Along each flank of a small display car, between and behind the wheels, runs a raised step that gives the body depth and closes round the axle bearings. It lies on a flat panel, with the tyres' inner faces 7.7 mm out from that panel; plastic bearing sleeves of 5.9 mm stick out through it, 90 mm apart and 23.5 mm above the table, and must locate the part during assembly. Screw heads of 5.5 mm stand on the panel 11.5 mm behind the front sleeve, 38 mm up, and 10.5 mm behind the rear one, 33.5 mm up, and the body's lower edge is raised from 37.5 to 63 mm behind the front axle; 600 are needed a year, for indoor use.

This is a flat shape with two holes, cut by laser from 5 mm acrylic and cemented to the panel. Even the thickest sheet, 5.25 mm, leaves over 2 mm to the tyres.

The holes are drilled to 6.2 mm after cutting. With 0.3 mm of play on the sleeves, they place the sill without binding. They are countersunk on one face.

Round each hole is an eye of 8 mm radius. At the rear, the nearer screw head is 14.5 mm from the sleeve's centre, so 14.5 − 8 − 2.75 leaves 3.75 mm between them.

A bar from 15.5 to 26 mm above the table joins the eyes. Its lower edge steps up 4 mm between 37.5 and 63 mm, to follow the raised edge of the body, and 6.5 mm of height remains there.

The model, in CadQuery:

```python
"""Sill."""

from math import radians, tan
import cadquery as cq

wheelbase = 90
tyre_d = 47
axle_z = tyre_d / 2
thick = 5
hole_lead = 0.3
notch_from_s = 37.5
notch_to_s = 63
sill_top_z, sill_bottom_z = 26, 15.5
sill_notch_h, sill_notch_angle = 4, 45
sill_eye_r, sill_hole_d = axle_z - sill_bottom_z, 6.2


def run(rise, angle):
    """The level length of a slope."""
    return rise / tan(radians(angle))


def led_holes(body, places, d, top):
    """Through holes with a lead-in chamfer in the face at height top."""
    return (
        body.copyWorkplane(cq.Workplane("XY", origin=(0, 0, top)))
        .pushPoints(places)
        .cskHole(d, d + 2 * hole_lead, 90)
    )


axles = [(0, axle_z), (wheelbase, axle_z)]

ramp = run(sill_notch_h, sill_notch_angle)
eyes = cq.Workplane("XY").pushPoints(axles).circle(sill_eye_r).extrude(thick)
sill = (
    cq.Workplane("XY")
    .polyline([
        (0, sill_bottom_z), (notch_from_s - ramp, sill_bottom_z), (notch_from_s, sill_bottom_z + sill_notch_h),
        (notch_to_s, sill_bottom_z + sill_notch_h), (notch_to_s + ramp, sill_bottom_z),
        (wheelbase, sill_bottom_z), (wheelbase, sill_top_z), (0, sill_top_z),
    ])
    .close()
    .extrude(thick)
    .union(eyes)
)
sill = led_holes(sill, axles, sill_hole_d, thick)

result = sill
```
